A grease seal runs on a motor shaft at 2,000 r/min, and the shaft is too soft for its lip. Design the sleeve that goes between them. The hollow shaft is ground to 59.04 there, with a 49 bore. In front is a ball bearing with a 60 bore; 18 mm behind that bearing's face begins the rotor hub, and the ground seat ends 2 mm short of it. The seal is 65 × 80 × 8 and sits from 4 to 12 mm behind the bearing. It is already in place, its lip pointing forward, when the sleeve comes on from the rear. The sleeve must also keep the bearing's inner ring on its shoulder against 700 N of gear thrust. 400 a year.

At 65 mm and 2,000 r/min the lip rubs at 6.8 m/s. That wants a hard surface without a spiral from the tool, so the sleeve is 100Cr6, turned, hardened and plunge ground.

The 59 bore grips the 59.04 seat by 0.04. With a 3 mm sleeve on a 5 mm shaft wall that gives about 9 MPa over 2,870 mm². At a friction of 0.12 it holds 3.1 kN, over four times the thrust, so no nut or ring is needed behind the bearing.

The front end goes through the seal first. It starts at 63 and rises to 65 over 2.5 mm, which opens the lip without cutting it and is over before the seal's place begins. The same end face, still wider than the 60 bore, bears on the inner ring. Chamfers of 0.5 in the bore start the press fit. The sleeve is 18 long and fills the space up to the rotor hub.

CAD program (CadQuery, mm):

```python
"""Shaft sleeve. Pressed home against the main bearing's inner ring, which it holds with 3 kN.

z runs rearward along the shaft; the bearing's rear face, where the sleeve begins, lies at z = 48.
"""

import cadquery as cq

EDGE = 0.5
SEAM = 0.3
MAIN_BEARING = (60, 78, 10)
SHAFT_SEAL = (65, 80, 8)
Z_MAIN = 38
SHAFT_SLEEVE_BORE = 59
SHAFT_SLEEVE_CONE = (2, 2.5)
Z_ROTOR = 66

Z_MAIN_END = Z_MAIN + MAIN_BEARING[2]

# The front end of the seal's track is coned to lead the lip on.
sleeve = (
    cq.Workplane("XZ")
    .polyline([
        (SHAFT_SLEEVE_BORE / 2, Z_MAIN_END),
        ((SHAFT_SEAL[0] - SHAFT_SLEEVE_CONE[0]) / 2, Z_MAIN_END),
        (SHAFT_SEAL[0] / 2, Z_MAIN_END + SHAFT_SLEEVE_CONE[1]),
        (SHAFT_SEAL[0] / 2, Z_ROTOR),
        (SHAFT_SLEEVE_BORE / 2, Z_ROTOR),
    ])
    .close()
    .revolve(360, (0, 0, 0), (0, 1, 0))
)

# Both ends of the bore, then the rear end of the track
sleeve = sleeve.edges("%CIRCLE").edges(cq.selectors.RadiusNthSelector(0)).chamfer(EDGE)
sleeve = sleeve.faces(">Z").edges(cq.selectors.RadiusNthSelector(-1)).chamfer(SEAM)

result = sleeve
```
